Please design the clockwise propeller (seen from above) for a four-rotor toy. It goes straight on a motor shaft of 1.0 mm that ends 3.95 mm above the top of a 10.4 mm collar; count heights from that top. A push can move the motor down 0.2 mm, and the propeller mustn't rub then.

It should lift 17.8 gf in hover for no more than 1.1 mN m, and about 30 gf at full throttle, near 23,000 rpm. Equal rotors turn on axes 88 mm away on two sides, and a fixed post stands 43.6 mm from the axis toward the craft's middle. It will hit furniture and must come off and go on by hand. 200,000 a year.

PP suits a blade that hits furniture: it bends and springs back. Injection moulding gives the twisted shape in one shot.

Two blades of 31 mm radius leave 26 mm to the neighbouring rotors' tips and 12.6 mm to the post. The chord is widest, 8.3 mm, at 18 mm radius, and the pitch falls from 27 degrees at the root to 9 at the tip as the blade's speed rises. The edges end in a 0.5 mm land, which the plastic can fill.

At full speed a 0.13 g blade with its centre at 16.5 mm pulls 0.00013 x 2,430² x 0.0165 = 12.7 N. On some 3.6 mm² at the hub that is 3.5 MPa, low for PP.

The 0.98 mm bore presses on the shaft. It is 3.35 mm deep, so it bottoms on the shaft's end with the hub 0.6 mm over the collar, or 0.4 mm after a push.

CAD program (build123d, mm):

```python
"""Propeller A. z = 0 is the hub's lower face, 0.6 over the collar's top; COLLAR_TOP, MOTOR_Z and HUB_Z count from a level 13 under that top."""

import math
from build123d import *

FLAT_WALL = 1.05
DRAFT = 1
CUT = Mode.SUBTRACT
COLLAR_TOP = 13
SHAFT_D = 1
SHAFT_L = 5
MOTOR_Z = COLLAR_TOP - FLAT_WALL
HUB_Z, HUB_D, HUB_H, HUB_BORE = 13.6, 5, 8.2, 0.98  # the bore is on a ground core pin
BLADE = ((1.4, 3, 27, 1.5, 3.9), (4, 4, 26, 1.2, 3.9), (8, 6, 22, 1, 4.1), (13, 7.7, 17, 0.9, 4.4), (18, 8.3, 14, 0.9, 4.7), (23, 7.8, 11.5, 0.9, 5), (27, 6.3, 10, 0.85, 5.2), (29.6, 4.2, 9, 0.8, 5.3), (31, 1.6, 9, 0.75, 5.4))  # radius, chord, pitch angle, thickness, height
CAMBER, BLADE_EDGE = 0.04, 0.5


def slope(degrees):
    return math.tan(math.radians(degrees))


def post(d, z0, z1, draft=DRAFT, mode=Mode.ADD):
    """A round boss or hole, d across at z0, that narrows toward z1."""
    plane = Plane((0, 0, z0), (1, 0, 0), (0, 0, z1 - z0))
    high = abs(z1 - z0)
    add(Solid.make_cone(d / 2, d / 2 - high * slope(draft), high, plane) if draft else Solid.make_cylinder(d / 2, high, plane), mode=mode)


def blade_plane(row, hand):
    """x along the chord toward the leading edge, y up."""
    radius, _, pitch, _, high = row
    return Plane((radius, 0, high), (0, hand * math.cos(math.radians(pitch)), math.sin(math.radians(pitch))), (hand, 0, 0))


def aerofoil(row, hand):
    """A cambered section whose edges end in a land."""
    _, chord, _, thick, _ = row
    back, front = [[(x, side * BLADE_EDGE / 2) for side in (1, -1)] for x in (-chord / 2, chord / 2)]
    upper = Edge.make_bezier(front[0], (0.15 * chord, 2 * CAMBER * chord + thick - BLADE_EDGE / 2), back[0])
    lower = Edge.make_bezier(back[1], (0.15 * chord, 2 * CAMBER * chord - thick + BLADE_EDGE / 2), front[1])
    return blade_plane(row, hand) * Wire([upper, Edge.make_line(*back), lower, Edge.make_line(*front[::-1])])


hand = -1

with BuildPart() as prop:
    with BuildSketch(Plane.YZ):
        with BuildLine():
            Polyline((0, HUB_H), (0, 0), (HUB_D / 2 - 0.15, 0), (HUB_D / 2, 2.6), (HUB_D / 2, 5.2))
            Spline((HUB_D / 2, 5.2), (1.7, 7.3), (0, HUB_H), tangents=((-0.03, 1), (-1, 0)))
        make_face()
    revolve(axis=Axis.Z)
    with PolarLocations(0, 2):
        add(Solid.make_loft([aerofoil(row, hand) for row in BLADE]))
    post(HUB_BORE, 0, MOTOR_Z + SHAFT_L - HUB_Z, draft=0, mode=CUT)
    post(SHAFT_D + 0.4, 0, 0.4, draft=35, mode=CUT)

result = prop.part
```
